- Closes an access opening in the hollow arm of a robot, through which fitters reach the cables.
- Opening: 38 x 58 mm with 16 mm corner radii, milled through a flat, painted iron wall 9 mm thick.
- Cables move behind the wall, so nothing may stand into the room.
- It must stay in while the arm swings at 175°/s, and come out and go back by hand, without tools.
- Oil mist, dust, 5 to 45 °C.
- Needed: 2,000 a year, two to a robot.

No screws and no tools means that the plug has to hold by its own squeeze, so it is rubber. NBR stands the oil mist. Compression moulding suits a small, thick piece at 2,000 a year.

The body is 39 x 59 mm under the lip, 1 mm over the opening. It tapers by 1° toward its inner end, which helps it start and lets it leave the mould. It is 8 mm deep in a 9 mm wall, so it stays clear of the cables.

Rubber of this size is moulded to about ±0.4 mm (ISO 3302-1, class M2). That would use up a squeeze of 0.4 mm: the smallest plugs would just fill the opening at the lip, be loose at their inner end, and could fall out. At 1 mm, the smallest are still 0.6 mm over the opening at the lip, and over 0.3 mm near the inner end. The inner edge is rounded to 1 mm, which brings the end of the largest from 39.1 mm down to 37.1 mm, so that they still start in 38 mm.

The back is hollowed out, which leaves a skirt 3.4 to 3.8 mm thick that gives as the plug is pressed in. A lip 2 mm thick reaches 3 mm over the edge all round, covers the milled rim. Its outer edge is rounded to 1.2 mm.

The lip lies flat on the wall and only 0.8 mm of its edge stands upright, so fingers can't get under it. To let the plug come out by hand, one end of the lip has a tab 12 mm long, 20 mm wide and 2 mm thick, turned up so that its tip stands 3 mm off the wall. When the forearm swings over to the back, the elbow passes the upper opening 15 mm off the wall, clear of the tab, whose top is 5 mm off it.

CAD program (FreeCAD, mm):

```python
"""Oval plug."""

import math

import FreeCAD as App
import Part
from FreeCAD import Vector

ARM_WALL = 9
OVAL = (38, 58, 16)
OVAL_LIP = 3
OVAL_GRIP = 0.5  # how far the body stands over the opening on each side, which leaves a squeeze after the moulding tolerance
OVAL_TAB = (20, 12, 2, 3)  # width, length, thickness, and how far its tip stands off the wall


def tan(angle):
    return math.tan(math.radians(angle))


def oblong(length, width, r, z):
    """A rectangle with rounded corners, as a wire at height z."""
    x, y = length / 2 - r, width / 2 - r
    centres = [(x, y), (-x, y), (-x, -y), (x, -y)]
    arcs = [
        Part.makeCircle(r, Vector(cx, cy, z), Vector(0, 0, 1), 90 * k, 90 * (k + 1))
        for k, (cx, cy) in enumerate(centres)
    ]
    edges = []
    for arc, following in zip(arcs, arcs[1:] + arcs[:1]):
        edges += [arc, Part.makeLine(arc.Vertexes[-1].Point, following.Vertexes[0].Point)]
    return Part.Wire(edges)


def inset(by, z):
    """The outline of the opening with every side moved inward; its corner radii follow."""
    length, width, r = OVAL
    return oblong(length - 2 * by, width - 2 * by, r - by, z)


def prism(by, low, high, draft=0):
    """An inset outline raised from low to high; with draft it narrows on its way."""
    near = inset(by, low)
    if not draft:
        return Part.Face(near).extrude(Vector(0, 0, high - low))
    far = inset(by + abs(high - low) * tan(draft), high)
    return Part.makeLoft([near, far], True, True)


def edges_at(shape, z):
    """The edges that lie flat at height z."""
    return [e for e in shape.Edges if all(abs(v.Z - z) < 1e-5 for v in e.Vertexes)]


def plug_tab():
    """The tab on one end of the lip, which turns up so that fingers get under it."""
    width, length, t, rise = OVAL_TAB
    edge, root = OVAL[1] / 2 + OVAL_LIP, 2
    profile = [(edge - root, 0), (edge, 0), (edge + length, rise), (edge + length, rise + t), (edge - root, t - root * rise / length)]
    points = [Vector(-width / 2, y, z) for y, z in profile]
    tab = Part.Face(Part.makePolygon(points + points[:1])).extrude(Vector(width, 0, 0))
    tip = [
        e for e in tab.Edges
        if abs(e.CenterOfMass.y - edge - length) < 1e-5 and abs(abs(e.CenterOfMass.x) - width / 2) < 1e-5
    ]
    return tab.makeFillet(5, tip)


def plug_body():
    lip = prism(-OVAL_LIP, 0, 2)
    lip = lip.makeFillet(1.2, edges_at(lip, 2))
    body = prism(-OVAL_GRIP, 0, -ARM_WALL + 1, draft=1)
    body = body.makeFillet(1, edges_at(body, -ARM_WALL + 1))  # so that it starts in the opening
    return lip.fuse(body).removeSplitter().fuse(plug_tab()).removeSplitter()


def plug_room():
    return prism(3, 1 - ARM_WALL, -1, draft=3)


plug = plug_body().cut(plug_room()).removeSplitter()

result = plug
Part.show(result)
```
